Loose leads pass a spinning gear inside our robot's hull, and we need something between them.

Take the axle as origin on the side plate's inner face, with x away from the motor, y up and depth measured inward.

- The gear is 42 mm across its tips. The axle's end stands 13.7 mm deep.
- Over the axle's end the leads start at 15.4 mm depth. Beside the gear others run from 1.25 mm depth, 24.7 mm or more from the axis, and one of them crosses the lower thread below at 3.8 mm depth.
- The pinion, 22 mm across its tips, turns at x -30. Its own mount shuts it in, with legs that end at x -21 and a floor, at 16 to 20 mm depth, that reaches x -12. Two screw heads on this floor, at y 9.9 and -9.9, stand up to 13 mm depth and reach x -17.35.
- A 7 mm tie rod passes at x -15.5, y 20, parallel to the axle.
- The plate has two M3 threads 26.7 mm from the axle, at 60 degrees above and below x.

There is no load beyond the push of a lead. Expect grease and up to 500 rpm. Two per robot, 200 a year.

Only 1.7 mm lies between the axle's end and the leads, so the guard has to be thin there. I make it a shallow cup 15.2 mm deep with a 1 mm floor. That leaves 0.5 mm to the axle and 0.2 mm to the leads. If a lead rubs on it, nothing is harmed.

The cup's bore is 44 mm, which clears the teeth by 1 mm all round, and its wall is 1.2 mm. Toward the motor it must open for the mesh. It is cut off at x -16.2, which is 2.8 mm short of the pinion's tips and 1.15 mm short of the screw heads. There the mount's floor, 0.8 mm behind the cup, keeps the leads off the mesh. Higher up it stops at x -11.5 to clear the tie rod by 0.5 mm.

Two ears, 2 mm thick, take M3 button screws into the plate's threads. Their heads are 1.65 mm high and end at 3.65 mm depth, just under the lead that crosses the lower ear. A cap head, 3 mm high, would push into it. Sintered PA12 suits 200 a year: the stepped cut needs no tool, and the part prints on its closed face.

CAD program (FreeCAD, mm):

```python
"""Gear guard. Keeps the leads off the clutch gear.

z = 0 is the hull's middle plane, 63 mm inward of the side plate's inner face; z points outward, against the brief's depth.
"""

import math
import FreeCAD as App
import Part
from FreeCAD import Vector

WHEELBASE = 190
AXLE_X = WHEELBASE / 2
PLATE_IN = 63
PLATE_R = 33
MODULE = 1
PINION_TEETH = 20
GEAR_TEETH = 40
MOTOR_X = AXLE_X - MODULE * (PINION_TEETH + GEAR_TEETH) / 2
MOUNT_CHANNEL = 29
CUP_FACE, CUP_WALL, CUP_EAR, CUP_TURNS = 47.8, 1.2, (4.7, 7, 2), (60, -60)  # guards over the axles' inner ends; ear: how far out, how wide, how thick
GEAR_CUP_R = 22
TIE_D = 7
TIE_AT = (79.5, 20)
CLEARANCE = {2.2: 2.5, 2.5: 2.9, 2.9: 3.3, 3: 3.4, 4: 4.5}
UP = Vector(0, 0, 1)


def polar(r, degrees):
    return r * math.cos(math.radians(degrees)), r * math.sin(math.radians(degrees))


def cylinder(d, height, x, y, z):
    """An upright cylinder with its seam towards -x."""
    return Part.makeCylinder(d / 2, height, Vector(x, y, z)).rotated(Vector(x, y, z), UP, 180)


def ear(r, turn):
    """An ear with a round end, from the radius r outward."""
    out, wide, t = CUP_EAR
    z = PLATE_IN - t
    a, b = Vector(r, -wide / 2, z), Vector(r + out, -wide / 2, z)
    c, d = Vector(r + out, wide / 2, z), Vector(r, wide / 2, z)
    outline = Part.Wire([
        Part.LineSegment(a, b).toShape(),
        Part.Arc(b, Vector(r + out + wide / 2, 0, z), c).toShape(),
        Part.LineSegment(c, d).toShape(),
        Part.LineSegment(d, a).toShape(),
    ])
    return Part.Face(outline).extrude(UP * t).rotated(Vector(0, 0, 0), UP, turn)


def guard_cup(r):
    """A cup over an axle's inner end, with two ears on the side plate; z from the hull's middle plane."""
    out, wide, t = CUP_EAR
    cup = cylinder(2 * (r + CUP_WALL), PLATE_IN - CUP_FACE, 0, 0, CUP_FACE)
    cup = cup.multiFuse([ear(r, turn) for turn in CUP_TURNS])
    cup = cup.cut(cylinder(2 * r, PLATE_IN - CUP_FACE - 1, 0, 0, CUP_FACE + 1))
    for turn in CUP_TURNS:
        x, y = polar(r + out, turn)
        cup = cup.cut(cylinder(CLEARANCE[3], t, x, y, PLATE_IN - t))
    return cup


mesh, rod, leg = 13.8 + MOTOR_X - AXLE_X, TIE_AT[0] - AXLE_X + TIE_D / 2 + 0.5, MOUNT_CHANNEL / 2
points = [(mesh, -PLATE_R), (mesh, leg), (rod, leg), (rod, PLATE_R), (-PLATE_R, PLATE_R), (-PLATE_R, -PLATE_R)]
outline = Part.makePolygon([Vector(x, y, 0) for x, y in points + points[:1]])
guard = guard_cup(GEAR_CUP_R).cut(Part.Face(outline).extrude(UP * PLATE_IN))

result = guard.removeSplitter()
Part.show(result)
```
